Two motor driver boards stand upright behind a robot's battery hatch, and an electrician should be able to take both out together on one carrier. From the carrier's centre, the boards' centres are at x ±34 mm; each board is 62 x 56 mm, with M3 spacers at 52 x 46 mm pitch whose studs are 6 mm long. The carrier is fixed to two 16 mm round pillars at x ±75 mm, each with an M5 cross thread at mid-height. The decks above and below leave a gap of 72 mm, and the hatch is 196 mm wide. Each board gives off about 2 W, and the robot's ride is gentle. The yearly need is 200.

A flat plate answers this, laser-cut from 5 mm aluminium 5052. At that thickness the M3 spacers screw straight into tapped holes, with about 5 mm of thread, and no nuts are needed on the side that faces the pillars.

The plate is 170 x 64 mm. The height leaves 4 mm to each deck, so it can be drawn out without scraping, and covers the 56 mm boards with 4 mm to spare at both edges. The width reaches 10 mm past the pillar screws and still passes the 196 mm hatch.

Two 5.5 mm holes at ±75 mm take the only screws that have to be undone. They lie outside the boards, whose outer edges end at 65 mm, so a key reaches them with the boards in place. The corners are rounded to 5 mm, and the plate is tumbled to take off sharp edges.

The model, in CadQuery:

```python
"""Driver panel."""

import cadquery as cq

SIDES = (1, -1)  # the robot's left, then its right
CLEAR = {3: 3.4, 4: 4.5, 5: 5.5, 6: 6.6, 8: 9, 10: 10.6}  # clearance holes
PLATE_T = 5
UPPER_PILLARS = (150, 92)
DRIVER_PANEL = (170, 64)  # upright between the decks, behind the battery cover
BOARDS = {"Driver board": (62, 56, 52, 46)}
DRIVER_BOARDS = [("Driver board", s * 34, 0) for s in SIDES]


def grid(dx, dy):
    return [(sx * dx / 2, sy * dy / 2) for sx in SIDES for sy in SIDES]


def flat(width, height, radius, t, *holes):
    """A round-cornered plate; holes are (diameter, points)."""
    plate = (
        cq.Workplane("XY")
        .box(width, height, t, centered=(True, True, False))
        .edges("|Z")
        .fillet(radius)
    )
    for d, points in holes:
        plate = plate.cut(cq.Workplane("XY").pushPoints(points).circle(d / 2).extrude(t))
    return plate


DRIVER_PANEL_SCREWS = [(s * UPPER_PILLARS[0] / 2, 0) for s in SIDES]


def board_screws(boards):
    return [(x + dx, y + dy) for name, x, y in boards for dx, dy in grid(*BOARDS[name][2:])]


DRIVER_PANEL_THREADS = {3: board_screws(DRIVER_BOARDS)}

result = flat(*DRIVER_PANEL, 5, PLATE_T, *DRIVER_PANEL_THREADS.items(), (CLEAR[5], DRIVER_PANEL_SCREWS))
```
